- Seals a small cover over the sensor pocket in a robot's suspension arm.
- Datum: the pocket's axis. The pocket is 50 mm across and opens in a flat machined face.
- The cover is a flat, rigid disc of 66 mm diameter, held by four M3 screws equally spaced on a 58 mm circle.
- Nothing but the seal sets the distance between cover and face; up to 1 mm is free for it.
- Rain, mud and splashed water outside, a bare circuit board inside. The joint is opened now and then for service.
- The motor beside it makes the arm warm.
- 20 needed a year.

Both faces are flat and rigid, so a flat rubber ring does the job and needs no groove. EPDM stands weather and warmth. I laser-cut it from 1 mm sheet. A ring so wide and thin gives little: at 0.7 N m the four screws press with about 4.7 kN on 1420 mm², or 3.3 MPa, and rubber of 60 Shore A in this shape is as stiff as some 60 MPa. So it goes down by only about 5%, to 0.95 mm, which is enough between flat faces to keep splashed water out. Don't tighten further to flatten it more: 0.8 mm would take over 4 kN a screw, which an M3 screw doesn't stand.

The ring fills the land between the 50 mm pocket and the 66 mm cover, 8 mm wide. The 58 mm screw circle runs along its middle, so each 3.4 mm hole keeps 2.3 mm of rubber on both sides. With rubber out to the rim, the cover has support outside its screws and isn't bowed when they are tightened. The four holes also hold the ring in place during fitting.

The part in FreeCAD (millimetres):

```python
"""Cap gasket."""

import math

import FreeCAD as App
import Part
from FreeCAD import Vector

CLEAR = {3: 3.4, 4: 4.5, 5: 5.5, 6: 6.6, 8: 9}  # ISO 273 medium
RUBBER_THICK = 1
ARM_POCKET_D = 50
CAP_D = 66
CAP_CIRCLE = 58


def circle(count, diameter, z=0, start=0):
    angles = [math.radians(start + k * 360 / count) for k in range(count)]
    return [Vector(diameter / 2 * math.cos(a), diameter / 2 * math.sin(a), z) for a in angles]


CAP_SCREWS = circle(4, CAP_CIRCLE)

gasket = Part.makeCylinder(CAP_D / 2, RUBBER_THICK)
holes = [Part.makeCylinder(ARM_POCKET_D / 2, RUBBER_THICK)]
holes += [Part.makeCylinder(CLEAR[3] / 2, RUBBER_THICK, p) for p in CAP_SCREWS]
gasket = gasket.cut(holes)

result = gasket
Part.show(result)
```
